We need 400 end walls a year for a glued coin chest, two to a chest. Each joins the front and back walls, whose outer faces are 260 mm apart, and helps to hold up the floor under about 50 N of full trays.

The front and back walls are 112 mm high. At each corner they have an outer lip 5 mm thick, cut at 45° to the outside corner. Behind the lip they end square, 15 mm in from your outer face. The floor is a 4 mm board. Its underside is 14 mm above the bottom edge and its edge is 10.5 mm in from your outer face. The lid's frame rests on the top edge.

The corners are seen from all sides and should show no end grain. Room humidity swings from 35 to 65 %.

The neighbours' lips and steps decide the ends. The outer face is the full 260 mm long and mitred at 45° through the first 5 mm. Behind that the body is 250 mm long with square ends, which butt on the backs of the lips. Only long grain shows outside, and the step stops the corner from sliding under the clamps as a plain mitre would.

At 15 mm thick, the inner face meets the square ends of the front and back walls. The wall is planed mahogany, routed and varnished, with the grain along the length.

The floor's groove is 4.2 mm high and 5 mm deep, with 0.5 mm left beyond the board's edge. It can be run straight through, because the lips cover its ends. The top outer edge has a 0.6 mm chamfer.

The model, in OpenSCAD:

```openscad
// End wall.

$fn = 96;

DEPTH = 260;
HEIGHT = 112;
WALL = 15;
MITRE = 5;  // corners are mitred outside and rebated inside
EASE = 0.6;  // chamfer on both sides of the lid's seam
FLOOR_Z = 14;
GROOVE_W = 4.2;
GROOVE_DEPTH = 5;
length = DEPTH;
eps = 0.01;

half = [[length / 2, 0], [length / 2 - MITRE, MITRE], [length / 2 - MITRE, WALL]];

module groove() {
    translate([-length / 2, WALL - GROOVE_DEPTH, FLOOR_Z])
        cube([length, 2 * GROOVE_DEPTH, GROOVE_W]);
}

module seam_chamfer() {
    translate([0, 0, HEIGHT])
        rotate([90, 0, 90])
            linear_extrude(length + 2 * eps, center = true)
                polygon([[-eps, -EASE - eps], [EASE + eps, eps], [-eps, eps]]);
}

difference() {
    linear_extrude(HEIGHT)
        polygon(concat(half, [for (i = [2:-1:0]) [-half[i][0], half[i][1]]]));
    groove();
    seam_chamfer();
}
```
